This part fixes a 3.6 kg cryogenic optical arm to an instrument plate, in vacuum at 115 K; 25 are needed a year. Measured from the arm's vertical swing axis, with x to the rear, the instrument plate has M5 threads at (−73, ±14.5), (46, ±28.5) and (163, ±36), each under a 5.5 mm counterbore 11 deep, and 4 mm dowels at x = −50 and 185. On top stand a post with a 58 mm flange, a 22 mm spigot 4 long and four M4 screws on a 49 mm circle, at 45° to x; a drive with M3 threads facing down at (138, 10), (138, −8), (126, −21) and (163, ±7), and 3 mm dowels at (138, 2) and (140, −23); and a board on M3 screws at (204, ±38) and (240, ±20), all inside a wedge 55 mm wide at x = −120 and 125 mm at x = 290, with no mounting screw able to drop out.

Every interface is a hole or a flat face, so I mill the part from 10 mm 6061 plate, top first and underside second. The outline widens from 34 to 96 mm and stays inside the wedge.

The M5 holes are threaded, with a 9.5 mm counterbore 5 deep that leaves 5 mm of thread. A screw with a 3.6 mm neck passes through that thread and then hangs captive. The plate's 11 mm counterbores let its 10 mm thread leave the base before it starts in the plate.

The front dowel gets a round hole and the rear one a slot 7 long, which takes up pitch error. The post sits in a 59 mm seat 1.5 deep, with a reamed 22 mm hole. Near the axis the seat's rim would thin to nothing at the plate's edge, so a 20 mm band is cut right across. The drive's screws enter from below, with heads sunk 4 mm to clear the mounting face.

CAD program (FreeCAD, mm):

```python
"""Base plate."""

import math
import FreeCAD as App
import Part
from FreeCAD import Vector

UP = Vector(0, 0, 1)
DOWN = Vector(0, 0, -1)
LEAD_IN = 0.3
FIT = 0.04  # play of the rear 4 mm dowel, added to the width of its slot
DOWEL_HOLE = 3
DOWEL_L = 6
CLEARANCE = {2: 2.2, 2.5: 2.7, 3: 3.4, 4: 4.5}  # ISO 273
COUNTERBORE = {2: 4.2, 2.5: 5, 3: 6, 5: 9.5}
BASE_T = 10
BASE_EDGE = [(-106, 17), (30, 33), (160, 45), (260, 48)]  # x, half width
BASE_CORNER = 5
SEAT_D, SEAT_DEPTH, SEAT_BREAK = 59, 1.5, (-14, 6)
CAPTIVE_AT = [(x, side * y) for x, y in ((-73, 14.5), (46, 28.5), (163, 36)) for side in (-1, 1)]
CAPTIVE_SINK = 5
LOCATOR_D, LOCATOR_DEPTH, LOCATOR_X, LOCATOR_SLOT_X, LOCATOR_SLOT = 4, 6, -50, 185, 7  # dowels of the instrument plate
BASE_SINK = 4
POST_BOLT_R = 24.5
POST_SPIGOT_D = 22
MOTOR_X = 32
BULKHEAD_X = 134
BULKHEAD_FEET = [(4, 10), (4, -8), (-8, -21)]
BULKHEAD_DOWELS = [(4, 2), (6, -23)]
MOTOR_PLATE_T = 6
MOTOR_PLATE_FEET_Y = (-7, 7)
SWING_MOTOR_X = BULKHEAD_X + MOTOR_X
BASE_BOARD_X = 229
BASE_BOARD_BOLTS = [(x, side * y) for x, y in ((-25, 38), (11, 20)) for side in (-1, 1)]


def holes(at, way, d, depth, counterbore=()):
    """Like holes: their mouths, the side they are drilled from, and their sizes."""
    tools = []
    for p in at:
        tools.append(Part.makeCylinder(d / 2, depth, Vector(*p), -way))
        if counterbore:
            tools.append(Part.makeCylinder(counterbore[0] / 2, counterbore[1], Vector(*p), -way))
    return tools


def clear(m, at, way, depth, sunk):
    return holes(at, way, CLEARANCE[m], depth, (COUNTERBORE[m], sunk))


def tapped(m, at, way, depth):
    return holes(at, way, m, depth)


def reamed(d, at, way, depth, through=True):
    tools = holes(at, way, d, depth)
    if not through:
        tools += holes(at, way, d - 0.2, depth + 1)
    for p in at:
        tools.append(Part.makeCone(d / 2 + LEAD_IN, d / 2, LEAD_IN, Vector(*p), -way))
    return tools


def polar(r, angles):
    return [(r * math.cos(math.radians(a)), r * math.sin(math.radians(a))) for a in angles]


def slot(length, width, height, at):
    """A slot along x, centred on `at`, that rises from it."""
    r = width / 2
    c = length / 2 - r
    wire = Part.Wire([
        Part.LineSegment(Vector(-c, -r, 0), Vector(c, -r, 0)).toShape(),
        Part.Arc(Vector(c, -r, 0), Vector(c + r, 0, 0), Vector(c, r, 0)).toShape(),
        Part.LineSegment(Vector(c, r, 0), Vector(-c, r, 0)).toShape(),
        Part.Arc(Vector(-c, r, 0), Vector(-c - r, 0, 0), Vector(-c, -r, 0)).toShape()])
    return Part.Face(wire).extrude(UP * height).translated(at)


POST_BOLTS = polar(POST_BOLT_R, (45, 135, 225, 315))
MOTOR_PLATE_X = SWING_MOTOR_X - MOTOR_PLATE_T
DRIVE_FEET = [(BULKHEAD_X + x, y) for x, y in BULKHEAD_FEET] + [(MOTOR_PLATE_X + MOTOR_PLATE_T / 2, y) for y in MOTOR_PLATE_FEET_Y]
DRIVE_DOWELS = [(BULKHEAD_X + x, y) for x, y in BULKHEAD_DOWELS]
BASE_HOLES = [
    holes([(x, y, BASE_T) for x, y in CAPTIVE_AT], UP, 5, BASE_T, (COUNTERBORE[5], CAPTIVE_SINK)),
    reamed(POST_SPIGOT_D, [(0, 0, BASE_T - SEAT_DEPTH)], UP, BASE_T - SEAT_DEPTH),
    tapped(4, [(x, y, BASE_T - SEAT_DEPTH) for x, y in POST_BOLTS], UP, BASE_T - SEAT_DEPTH),
    tapped(3, [(BASE_BOARD_X + x, y, BASE_T) for x, y in BASE_BOARD_BOLTS], UP, BASE_T),
    clear(3, [(x, y, 0) for x, y in DRIVE_FEET], DOWN, BASE_T, BASE_SINK),
    reamed(LOCATOR_D, [(LOCATOR_X, 0, 0)], DOWN, LOCATOR_DEPTH, through=False),
    reamed(DOWEL_HOLE, [(x, y, BASE_T) for x, y in DRIVE_DOWELS], UP, DOWEL_L / 2, through=False)]

edge = [(x, -y) for x, y in BASE_EDGE] + BASE_EDGE[::-1]
base = Part.Face(Part.makePolygon([Vector(x, y, 0) for x, y in edge + edge[:1]])).extrude(UP * BASE_T)
corners = [e for e in base.Edges
           if abs(e.CenterOfMass.z - BASE_T / 2) < 0.01
           and any(abs(e.CenterOfMass.x - x) < 0.01 for x in (BASE_EDGE[0][0], BASE_EDGE[-1][0]))]
base = base.makeFillet(BASE_CORNER, corners)

seat = Part.makeCylinder(SEAT_D / 2, SEAT_DEPTH, Vector(0, 0, BASE_T - SEAT_DEPTH))
seat_break = Part.makeBox(SEAT_BREAK[1] - SEAT_BREAK[0], 2 * SEAT_D, SEAT_DEPTH,
                          Vector(SEAT_BREAK[0], -SEAT_D, BASE_T - SEAT_DEPTH))
base = base.cut(seat.fuse(seat_break).removeSplitter()).removeSplitter()
base = base.cut(slot(LOCATOR_SLOT, LOCATOR_D + FIT, LOCATOR_DEPTH, Vector(LOCATOR_SLOT_X, 0, 0)))
for group in BASE_HOLES:
    for tool in group:
        base = base.cut(tool)

result = base.removeSplitter()
Part.show(result)
```
